- Sits between a hot electric motor and the printed plastic pod that carries it, and keeps the heat out of the plastic. 12 a year.
- Datum: the motor's axis.
- Motor: four M3 threads on a 19 mm circle, 90 degrees apart, the first at 45 degrees. Its shaft is held by a screw with a 4.7 mm head, just inside the mounting face; this must stay free to turn.
- Leads: three, 2.3 across, pass at radii 6.6, 9.0 and 11.4 in line at 0 degrees.
- Pod: flat face 27 across. Metal sleeves, 5 outside, end flush with it round each screw.
- Screws: M3 x 10, and 4.5 of each is used up behind the pod's face. The motor needs at least 2.5 of thread. Its threads go through a base 3.5 thick, and the screws must not stand out beyond that, toward the windings.
- Loads: about 500 N clamping a screw, 22 N thrust, 0.28 N m torque.

Heat and clamping together rule out a thermoplastic, which would soften and creep under the screws. Metal would pass the heat on. Phenolic laminate insulates and stays hard. Under a sleeve, 500 N bears on a ring from 3.4 to 5 across: 500 / 10.6 = 47 MPa, which the laminate carries flatwise.

The plate is 2.5 thick. That leaves 3 mm of screw in the motor, above the 2.5 asked for and 0.5 short of the base's inner face.

The outline matches the pod's 27 mm face. An 8 mm hole in the middle keeps the shaft's screw free. A slot 4 wide runs from there to the rim, so the leads can be laid in from the side with 0.85 clear on each side. The four screw holes are 3.4.

All features go straight through, so the plate is drilled and routed in one set-up.

CAD program (OpenSCAD, mm):

```openscad
// Motor plate.

$fn = 96;

DIAGONALS = [45, 135, 225, 315];  // angles of the motor's screws
CLEAR = 3.4;  // clearance hole, M3
PLATE_T = 2.5;  // laminate heat break under each motor
PLATE_RELIEF_D = 8;
PLATE_SLOT = 4;
MOTOR_PCD = 19;

radius = 13.5;
eps = 0.01;

module motor_holes() {
    for (a = DIAGONALS)
        rotate(a) translate([MOTOR_PCD / 2, 0]) circle(d = CLEAR);
}

module plate() {
    linear_extrude(PLATE_T)
        difference() {
            circle(radius);
            circle(d = PLATE_RELIEF_D);  // for the shaft's screw
            translate([0, -PLATE_SLOT / 2]) square([radius + eps, PLATE_SLOT]);  // for the leads
            motor_holes();
        }
}

plate();
```
